- Holds a motor's rotor shaft in its front bearing, inside the output hub of a robot joint.
- Datum: the front face of the bearing's inner ring, and the axis.
- Bearing: 4 mm bore; the inner ring is about 5.7 mm outside, and the seal beyond it must not be touched.
- Shaft: its end lies 0.8 mm behind the datum, inside the bore, with an M2.5 thread 4.1 mm deep.
- In front: the driven link's spigot may come as near as 1.6 mm. It turns at an eighth of the screw's speed.
- Fitted and removed from the front with a hexagon key, at 0.3 N m.
- Turns at up to 2,560 rpm, and holds against a spring of about 4 N.
- 1,500 a year.

A standard M2.5 button head, 4.7 mm across, would reach only 0.35 mm past the 4 mm bore. The head has to clamp a 5.7 mm ring without reaching the seal and stay under 1.6 mm high. The screw is therefore turned from 42CrMo4, with a head 5.2 mm across and 1.4 mm high. That leaves 0.2 mm to the link's spigot.

The head takes a 2.5 mm hexagon socket, 1.2 mm deep, drilled first and then broached. The drilled hole is 1.4 mm deep and needs a flat-bottomed drill: an ordinary drill's point would run 0.75 mm further, through the stub and into the neck.

Below the head, a 3.98 mm stub centres the screw in the bearing's bore. It is 0.6 mm long and stops 0.2 mm before the shaft, so the clamping force goes through the ring. A neck of 1.8 mm gives the thread a clean end. Tightening to 0.3 N m pulls with about 0.3 / (0.2 × 0.0025) = 600 N, or 236 MPa in the neck. The M2.5 thread runs to 4.2 mm below the head, and about five turns engage. They take medium-strength threadlocker, which the key can still break free: so short a screw hardly stretches, and the motor's reversals could work it loose against the link's spigot.

The model, in build123d:

```python
"""Shaft screw."""

from build123d import *

EDGE = 0.3
FRONT_BEARING = (4, 11, 4)
FIT = 0.005  # radial: the shaft's journal is this much under the bearing's bore, and the screw's stub as much again
SUN_JOURNAL_R = FRONT_BEARING[0] / 2 - FIT
SUN_THREAD = 2.5
HEAD_R, HEAD_T, SOCKET_AF, SOCKET_DEPTH = 2.6, 1.4, 2.5, 1.2  # the head stays 0.2 mm short of the link's spigot
STUB_R, STUB_T = SUN_JOURNAL_R - FIT, 0.6  # the screw's stub centres in the front bearing, ahead of the shaft's end
SHANK_LENGTH, NECK_R, NECK_LENGTH = 4.2, 0.9, 1.1
SCREW_SHANK = [(SUN_THREAD / 2, -SHANK_LENGTH, 0.25), (SUN_THREAD / 2, -STUB_T - NECK_LENGTH), (NECK_R, -STUB_T - NECK_LENGTH), (NECK_R, -STUB_T)]
SCREW_HEAD = [(STUB_R, -STUB_T, 0.15), (STUB_R, 0), (HEAD_R, 0)]


def half_section(corners):
    """The face that a turned piece is revolved from."""
    with BuildSketch() as section:
        Polygon(*[c[:2] for c in corners], align=None)
        for r, z, size in (c for c in corners if len(c) == 3):
            corner = section.vertices().sort_by_distance((r, z, 0))[0]
            chamfer(corner, size) if size > 0 else fillet(corner, -size)
    return Plane.XZ * section.sketch


with BuildPart() as screw:
    revolve(half_section([(0, -SHANK_LENGTH), *SCREW_SHANK, *SCREW_HEAD, (HEAD_R, HEAD_T, EDGE), (0, HEAD_T)]), Axis.Z)
    with BuildSketch(Plane.XY.offset(HEAD_T)):  # for a 2.5 mm hexagon key, at 0.3 N m
        RegularPolygon(SOCKET_AF / 2, 6, major_radius=False)
    extrude(amount=-SOCKET_DEPTH, mode=Mode.SUBTRACT)
    with Locations((0, 0, HEAD_T)):
        Hole(SOCKET_AF / 2, SOCKET_DEPTH + 0.2)

result = screw.part
```
